We need the body of a hand pipette, 50,000 a year. It lies in the palm, hangs on the forefinger without being gripped, and carries everything else. Heights count from its foot; positions from the plunger axis.

- **Works:** a barrel 13.7 mm across stands at 9 mm. Ears centred 3.5 mm in front stop it turning: 21.4 × 3.4 mm at 39–41, 22.1 × 4.1 mm at 70.1–73.5.
- **Shaft:** its M11 thread draws a 13 mm flange up to 7 mm.
- **Ejector:** a 22.6 mm collar drops 6 mm from 6.4. Its 2.5 mm pusher stands 6.6 mm left, 5.9 mm in front. The key needs guiding from 78.5 to 92.8.
- **Covers:** 0.4 mm barbs hold the rear grip at 33 and 76, the display panel at 46 and 76. The hook's cap has a 20.4 mm wide plug, 21.4 mm over its barbs.

Loads: 22 N down from the thumb, 20 N up from tips. Steam at 121 °C, 70% ethanol. Width up to 30 mm.

Both loads meet in the floor between barrel and shaft flange, so that floor must be whole. I make one tube, not two half shells. The floor is 2 mm thick with 1 mm rounds into the walls. The flange bears on π/4 × (13² − 11.2²) = 34 mm², so 20 N gives 0.6 MPa.

It is injection moulded in PP-GF30: polypropylene stands steam and ethanol, and glass stiffens the side strips.

- **Foot:** 26 mm outside and 23.4 mm inside leave a 1.3 mm wall and about 0.7 mm of clearance across the collar.
- **Grooves:** one in each side, 21 mm across and 3 mm wide at their foot. They key the works, guide the ejector key and catch the barbs, the panel's on the front wall and the grip's on the rear. They widen upward by 0.6° a side, so the core draws out.
- **Openings:** front and back are open for panel and grip, which leaves strips about 12 mm wide.
- **Hook:** a band about 2.5 mm high surrounds a 20.6 mm wide opening. It springs 0.4 mm a side to let the cap's barbs pass.

CAD program (CadQuery, mm):

```python
"""Handle."""

from math import cos, pi, radians, sin, tan
import cadquery as cq

DRAFT = 0.6
SLOPE = tan(radians(DRAFT))
PLAY = 0.2  # across a running fit
HOOK_Y = 38.5
HANDLE_ROWS = [(0, 13, 13, 13), (13, 13, 15.2, 13.4), (26, 13, 17.2, 14.5), (39, 13, 18.4, 19), (52, 13, 19, 26),
               (65, 13, 19, 33), (78, 13, 19, 37), (91, 13, 19, HOOK_Y), (104, 13, 19, HOOK_Y)]
HOOK_HOLE, HOOK_HOLE_H = [(10.3, 0), (10.3, 19), (7.6, 30.5), (3.2, 35.3)], 92
STRIP_FRONT, STRIP_BACK = -9.6, 2.5
FRONT_EDGE = [(-19, 25.3), (-11.5, 32), (STRIP_FRONT, 35), (STRIP_FRONT, 52)]
TOP_EDGE = [(STRIP_FRONT, 90), (STRIP_FRONT, 99.5), (-8, 100.5), (5, 102), (28, 102.8), (42, 100.4)]
BACK_EDGE = [(15, 9.6), (5, 12.5), (STRIP_BACK, 20), (STRIP_BACK, 34)]
UNDER_EDGE = [(STRIP_BACK, 89), (STRIP_BACK, 98), (3.5, 99), (12, 99.7), (28, 100.2), (42, 97.9)]
FLOOR_H, FLOOR_T, FLOOR_R, SOCKET_D = 9, 2, 1, 23.2
CHEEK_X, GROOVE_X, GROOVE_Y, GROOVE_W = 9.7, 10.5, -3.5, 3  # at the floor
CAP_H = 104
SHAFT_THREAD = 11
PUSHER_AT = (-6.6, -5.9)
PUSHER_D = 2.5


def mirrored(points):
    return points + [(-x, y) for x, y in reversed(points)]


def fullness(a, b):
    """The housing's ovals are squarer the longer they are."""
    return 2 + 0.4 * abs(a - b) / min(a, b)


def oval(h, half, front, back):
    points = []
    for k in range(3, 35):
        c, s = cos(k * pi / 16), sin(k * pi / 16)
        deep = back if s > 0 else front
        n = fullness(half, deep)
        r = (abs(c) ** n + abs(s) ** n) ** (-1 / n)
        points.append(cq.Vector(half * r * c, deep * r * s, h))
    edge = cq.Edge.makeSpline(points, periodic=True, parameters=list(range(33)))
    return cq.Wire.assembleEdges([edge])


def body(rows):
    return cq.Workplane(obj=cq.Solid.makeLoft([oval(*row) for row in rows]))


def opening(lower, upper, corners, centre):
    """All that lies on one side of the white strip; it widens to both sides, for draft."""
    edge = (
        cq.Workplane("YZ")
        .bezier(lower)
        .lineTo(*upper[0])
        .bezier(upper[1:], includeCurrent=True)
        .polyline(corners, includeCurrent=True)
        .close()
        .val()
    )
    widening = 1.018
    wide = edge.scale(widening)
    y, z = ((1 - widening) * c for c in centre)  # keeps the centre in place
    sections = [wide.translate(cq.Vector(-30, y, z)), edge, wide.translate(cq.Vector(30, y, z))]
    return cq.Workplane(obj=cq.Solid.makeLoft(sections, True))


def front_opening():
    return opening(FRONT_EDGE, TOP_EDGE, [(42, 130), (-40, 130), (-40, 25)], (-35, 125))


def back_opening():
    return opening(BACK_EDGE, UNDER_EDGE, [(60, 97.6), (60, 9.6)], (30, 55))


def widened(size, h):
    """A half size of the handle's inside at height h."""
    return size + SLOPE * (h - FLOOR_H)


def handle_blank():
    return (
        body(HANDLE_ROWS)
        .faces("<Z").edges().fillet(0.4)
        .cut(front_opening())
        .cut(back_opening())
    )


def hook_hole():
    points = mirrored(HOOK_HOLE)
    return cq.Sketch().polygon(points + points[:1]).vertices("not <Y").fillet(6).reset()


def handle_room():
    """The handle's inside above its floor: two flat cheeks, each with a groove, and the hole in the hook band."""
    cheeks = []
    for h in (FLOOR_H, CAP_H):
        x, bulge = widened(CHEEK_X, h), 0.14 * (h - FLOOR_H)
        points = mirrored([(x - 5.7, -12.2 - bulge), (x, -6.2 - bulge), (x, widened(5.5, h)), (x - 5.5, widened(10.7, h))])
        cheeks.append(cq.Wire.makePolygon([cq.Vector(px, py, h) for px, py in points], close=True))
    room = cq.Workplane(obj=cq.Solid.makeLoft(cheeks, True)).faces("<Z").edges().fillet(FLOOR_R)

    grooves = []
    for h in (FLOOR_H + 2 * FLOOR_R, CAP_H):  # the grooves end above the floor's round
        x, y = widened(GROOVE_X, h), widened(GROOVE_W / 2, h)
        points = [(x, GROOVE_Y - y), (x, GROOVE_Y + y), (-x, GROOVE_Y + y), (-x, GROOVE_Y - y)]
        grooves.append(cq.Wire.makePolygon([cq.Vector(px, py, h) for px, py in points], close=True))
    room = room.union(cq.Workplane(obj=cq.Solid.makeLoft(grooves, True)))

    hook = cq.Workplane("XY", origin=(0, 0, HOOK_HOLE_H)).placeSketch(hook_hole()).extrude(CAP_H - HOOK_HOLE_H)
    return room.union(hook)


socket = (
    cq.Workplane("XY")
    .circle((SOCKET_D + PLAY) / 2)
    .extrude(FLOOR_H - FLOOR_T, taper=DRAFT)
    .faces(">Z").edges().fillet(FLOOR_R)
)
floor_holes = (
    cq.Workplane("XY", origin=(0, 0, FLOOR_H - FLOOR_T))
    .circle((SHAFT_THREAD + PLAY) / 2)
    .moveTo(*PUSHER_AT)
    .circle((PUSHER_D + 2 * PLAY) / 2)
    .extrude(FLOOR_T)
)
handle = handle_blank().cut(handle_room()).cut(socket).cut(floor_holes)

result = handle
```
